This is the outer shell that the user presses on a desktop stapler. It rides on a steel lever. Datum: the lever's pivot; x along the lever, z square to it.

- **Lever:** 28.6 mm wide, flat top at z 16.6 from x 13.6 to 185.6. M3 threads, 3.3 mm deep, at x 147.6 and 175.6.
- **Pins through the lever** at x 0 and x 47.6 stick out to 17.7 mm from the middle plane.
- **Base:** its raised back is 39 mm wide. The cover must pass over it while it swings 24° down and 88° back.
- **Palm pad:** soft, 55.7 × 20.2 mm and 2 mm thick, centred near x 160. It plugs into the cover and should hide the screws.

The hand presses with up to 170 N on the pad. The stapler may be 60 mm wide at most. Daily handling; 100,000 a year.

The shape is a deep, rounded shell, so I mould it in ABS with a 2.3 mm wall, parted along its lower edge. The sides spread downward to let the core out.

The lever should take the hand's force directly. Four cross ribs, 1.4 mm thick, rest on its top and reach 7 mm down its sides with 0.1 mm of play, so the cover can't rock. One stands at x 163, under the pad.

Two bosses sit on the lever at the threads. Each has a 6.6 mm well for the screw's head, with 2 mm of plastic under it. An M3 × 6 screw then passes through the whole thread. The wells open into a recess 1.4 mm deep on a raised hump; the pad fills the recess, plugs into the wells and hides the screws.

The back is cut open 39.4 mm wide, so it clears the base by 0.2 mm a side.

The model, in FreeCAD:

```python
"""Cover. Here the lever's pivot lies at x -25.6, z -1.1, not at the origin."""

import FreeCAD as App
import Part
from FreeCAD import Vector
from math import radians, sqrt, tan

BASE_REAR_HALF = 19.5
SCREW_HOLE = 3.4
SCREW_WELL = 6.6
LEVER_HALF = 14.3
LEVER_TOP = 15.5
COVER_SCREWS, COVER_SEAT, COVER_RIBS, COVER_BACK = (122, 150), LEVER_TOP + 2, (5, 45, 85, 137), -28
COVER_WALL, COVER_CROWN, COVER_FRONT, COVER_LEAN = 2.3, 1.3, 175.5, 12
COVER_SIDE, COVER_EDGE = (24.3, 0.016, 0.0175), (20.7, 0.017, 0.03)  # half width at the origin, its fall along and up
COVER_TOP_LINE = [(-63.5, -52), (-62, -28), (-58, -11), (-48.5, 3), (-25, 16), (8, 22), (60, 23.5), (110, 22), (150, 20), (185, 17.5)]
COVER_CREASE = [(-49, -52), (-48, -27), (-45.5, -12), (-37, 1), (-20, 8.3), (10, 12), (60, 11), (110, 7.5), (150, 3), (185, -2)]
COVER_RIM = [(-60.5, -12), (-60, -24.5), (-54.5, -36.5), (-44, -44), (-30, -47), (-6, -43.5), (12, -35), (38, -24), (73, -17), (113, -12.5), (150, -10.3), (182, -9.5)]
HUMP_ENDS, HUMP_HALF, HUMP_TOP, HUMP_TILT = (105, 163.5), 11.5, 24, 1.5
PAD_MARGIN = 1.2
PAD_RECESS = 1.4


def peg(x, z0, z1, d, draft=1):
    """A round boss or core on the middle plane: d across at z0, narrowing toward z1."""
    height = abs(z1 - z0)
    return Part.makeCone(
        d / 2, d / 2 - height * tan(radians(draft)), height, Vector(x, 0, z0), Vector(0, 0, z1 - z0)
    )


def cover_section(line, width, inset, rise=0):
    """A side view of the cover, laid on the plane of that half width and set in by inset."""
    half, along, up = width
    parameters = [float(i) for i in range(len(line))]
    points = [Vector(x, 0, z) for x, z in line]
    curve = Part.BSplineCurve()
    curve.interpolate(Points=points, Parameters=parameters)
    edge = curve.toShape()
    points = [
        p + Vector(0, 1, 0).cross(edge.tangentAt(i)) * (inset - rise)
        for i, p in zip(parameters, points)
    ]
    points += [Vector(points[-1].x, 0, -60), Vector(points[0].x, 0, -60)]
    points = [Vector(p.x, half - along * p.x - up * p.z, p.z) for p in points]
    corners = [*points[-3:], points[0]]
    curve = Part.BSplineCurve()
    curve.interpolate(Points=points[:-2], Parameters=parameters)
    return Part.Wire([curve.toShape(), *Part.makePolygon(corners).Edges])


def loft(*sections, ruled=False):
    return Part.makeLoft(list(sections), True, ruled, False, 8)


def round_plan(x0, x1, half, rear, front, z):
    """A rectangle from x0 to x1 at height z, its corners rounded by the radii rear and front."""
    corners = [
        (x1 - front, half - front, front, 0),
        (x0 + rear, half - rear, rear, 90),
        (x0 + rear, rear - half, rear, 180),
        (x1 - front, front - half, front, 270),
    ]
    arcs = [Part.makeCircle(r, Vector(x, y, z), Vector(0, 0, 1), a, a + 90) for x, y, r, a in corners]
    edges = []
    for arc, following in zip(arcs, arcs[1:] + arcs[:1]):
        edges += [arc, Part.makeLine(arc.Vertexes[-1].Point, following.Vertexes[0].Point)]
    return Part.Wire(edges)


def hump_plane():
    return App.Placement(Vector(HUMP_ENDS[0], 0, HUMP_TOP), App.Rotation(Vector(0, 1, 0), -HUMP_TILT))


def hump_plan(inset, depth):
    length = HUMP_ENDS[1] - HUMP_ENDS[0]
    return round_plan(inset, length - inset, HUMP_HALF - inset, HUMP_HALF - 1 - inset, 5 - inset, -depth)


def front_plan(z, half, inset):
    front = COVER_FRONT - inset - (z + 10) * tan(radians(COVER_LEAN))
    corner = Vector(front - 2, half - inset, z)
    back = Vector(-80, half + 40, z)
    bow = (corner.y ** 2 + 4) / 4  # radius of the bowed front
    middle = Vector(front - bow, 0, z)

    # round corner, tangent to the side and to the bowed front
    r = 5.5 - inset
    along = (back - corner).normalize()
    inward = Vector(0, 0, 1).cross(along)
    start = corner + inward * r - middle
    b = start.dot(along)
    s = -b - sqrt(b ** 2 - start.dot(start) + (bow - r) ** 2)
    centre = middle + start + along * s
    outward = (centre - middle).normalize()
    on_side = centre - inward * r
    between = centre + (outward - inward).normalize() * r
    on_front = centre + outward * r

    def other(p):
        return Vector(p.x, -p.y, p.z)

    return Part.Wire([
        *Part.makePolygon([on_side, back, other(back), other(on_side)]).Edges,
        Part.Arc(other(on_side), other(between), other(on_front)).toShape(),
        Part.Arc(other(on_front), Vector(front, 0, z), on_front).toShape(),
        Part.Arc(on_front, between, on_side).toShape(),
    ])


def cover_body(inset):
    """The cover as a solid, or the room inside its wall."""
    side = cover_section(COVER_CREASE, (COVER_SIDE[0] - inset, *COVER_SIDE[1:]), 0.2 * inset)
    edge = cover_section(COVER_TOP_LINE, (COVER_EDGE[0] - 0.7 * inset, *COVER_EDGE[1:]), inset)
    crown = cover_section(COVER_TOP_LINE, (0, 0, 0), inset, COVER_CROWN)
    other_side = side.mirror(Vector(0, 0, 0), Vector(0, 1, 0))
    other_edge = edge.mirror(Vector(0, 0, 0), Vector(0, 1, 0))
    top = inset + (PAD_RECESS if inset else 0)
    hump = loft(
        *[hump_plan(0.5 * inset - spread, depth + top) for depth, spread in ((0, 0), (1.5, 1.9), (8, 5.5))]
    )
    hump.Placement = hump_plane()
    # the leaning front and its round corners
    front = loft(
        *[front_plan(z, half, inset) for z, half in ((-62, 22.2), (0, 21.1), (32, 15))],
        ruled=True,
    )
    return (
        loft(edge, crown, other_edge)
        .fuse(loft(edge, side))
        .fuse(loft(other_edge, other_side))
        .fuse(hump)
        .common(front)
    )


def under_rim():
    """All that lies below the cover's lower edge."""
    points = [Vector(x, -70, z) for x, z in COVER_RIM]
    curve = Part.BSplineCurve()
    curve.interpolate(points)
    border = Part.makePolygon([
        points[-1],
        Vector(230, -70, COVER_RIM[-1][1]),
        Vector(230, -70, -90),
        Vector(-110, -70, -90),
        Vector(-110, -70, COVER_RIM[0][1]),
        points[0],
    ])
    return Part.Face(Part.Wire([curve.toShape(), *border.Edges])).extrude(Vector(0, 140, 0))


def cover_opening():
    """The open back, where the cover passes over the base."""
    spread = 80 * tan(radians(1))
    half = BASE_REAR_HALF + 0.2
    upper = round_plan(COVER_BACK - 50, COVER_BACK, half, 2, 2, 25)
    lower = round_plan(
        COVER_BACK - 50 - spread, COVER_BACK + spread, half + spread, 2 + spread, 2 + spread, 25 - 80
    )
    return loft(upper, lower)


# saddles on the lever
lever_half = LEVER_HALF + 0.1
lever_foot = lever_half + 10 * tan(radians(1))
lever = Part.Face(Part.makePolygon([
    Vector(-200, -lever_half, LEVER_TOP),
    Vector(-200, lever_half, LEVER_TOP),
    Vector(-200, lever_foot, LEVER_TOP - 10),
    Vector(-200, -lever_foot, LEVER_TOP - 10),
    Vector(-200, -lever_half, LEVER_TOP),
])).extrude(Vector(400, 0, 0))
rib_foot = 0.7 - (26 - LEVER_TOP + 7) * tan(radians(0.5))
ribs = []
for x in COVER_RIBS:
    rib = Part.Face(Part.makePolygon([
        Vector(x - 0.7, -30, 26),
        Vector(x + 0.7, -30, 26),
        Vector(x + rib_foot, -30, LEVER_TOP - 7),
        Vector(x - rib_foot, -30, LEVER_TOP - 7),
        Vector(x - 0.7, -30, 26),
    ])).extrude(Vector(0, 60, 0))
    ribs.append(rib.cut(lever))
for x in COVER_SCREWS:
    ribs.append(peg(x, 26, LEVER_TOP, SCREW_WELL + 3.6))

pad = loft(
    hump_plan(PAD_MARGIN, PAD_RECESS),
    hump_plan(PAD_MARGIN - 3 * tan(radians(4)), PAD_RECESS - 3),
)
pad.Placement = hump_plane()
cover = (
    cover_body(0)
    .cut(cover_body(COVER_WALL).cut(ribs))
    .cut(under_rim())
    .cut(cover_opening())
    .cut(pad)
)
for x in COVER_SCREWS:  # under the pad
    cover = cover.cut(peg(x, 26, COVER_SEAT, SCREW_WELL, 0.5))
    cover = cover.cut(peg(x, COVER_SEAT, LEVER_TOP, SCREW_HOLE))

result = cover.removeSplitter()
Part.show(result)
```
